Each track frame of a small robot stands off the hull on five of these, so we need 1,000 a year.

Take the outer face of the hull wall as zero. The wall is 5052 aluminium, 4.76 thick, with a 14.4 mm hole for this part. The frame's plate must seat 17.2 mm out from the wall. It is 3.04 thick, has a 6.6 mm hole, and is held by an M6 × 16 screw put in from outside and removed at every track change.

When the idler hits a kerb, the rearmost piece takes about 600 N across its axis at the plate. The frame's overturning pulls the lower ones with some 260 N along the axis. The hull must stay splash-tight with the screw out. The part goes on before the hull is painted.

The screw comes out often and water must not follow it, so the thread is blind: M6, 14.5 deep in a 17.5 mm drilling, which leaves over 4 mm of solid metal at the inner end. The screw engages 13 mm of it.

I turn the boss from 6061 aluminium, which can be welded to the wall. A 14 mm spigot fills the wall's thickness and places the boss for welding. The 20 mm body gives a shoulder that sets the 17.2 mm stand-off and leaves room for a fillet weld round it.

At the wall the cross load bends it with 600 × 0.0172 = 10 N m. On a 20 mm section with a 6 mm hole that is about 13 MPa, low enough for metal softened by welding.

The thread is drilled and tapped through a jig after welding, so that weld distortion doesn't shift the frame.

The model, in FreeCAD:

```python
"""Frame boss."""

import FreeCAD as App
import Part
from FreeCAD import Vector

LEAD_IN = 0.5
EDGE_BREAK = 0.3
TRACK_Y = 159
WALL_T = 4.76
HULL_INSIDE = 220
WALL_Y = HULL_INSIDE / 2 + WALL_T
BOSS_D = 20
BOSS_SPIGOT = 14
BOSS_THREAD = 14.5
BOSS_DRILLED = 17.5
PLATE_T, FRAME_GAP = 3.04, 48
INNER_FACE = TRACK_Y - FRAME_GAP / 2
BOSS_L = INNER_FACE - PLATE_T - WALL_Y


def revolved(points):
    """The half section through (radius, z) points, ready to revolve about Z."""
    corners = [Vector(x, 0, z) for x, z in points]
    return Part.Face(Part.makePolygon(corners + corners[:1]))


r, spigot = BOSS_D / 2, BOSS_SPIGOT / 2
half = revolved([(0, -WALL_T), (spigot - EDGE_BREAK, -WALL_T), (spigot, EDGE_BREAK - WALL_T), (spigot, 0), (r, 0),
                 (r, BOSS_L - LEAD_IN), (r - LEAD_IN, BOSS_L), (0, BOSS_L)])
boss = half.revolve(Vector(0, 0, 0), Vector(0, 0, 1), 360)

top, down = Vector(0, 0, BOSS_L), Vector(0, 0, -1)
boss = boss.cut(Part.makeCylinder(6 / 2, BOSS_THREAD, top, down))  # M6
boss = boss.cut(Part.makeCylinder(5 / 2, BOSS_DRILLED, top, down))

result = boss
Part.show(result)
```
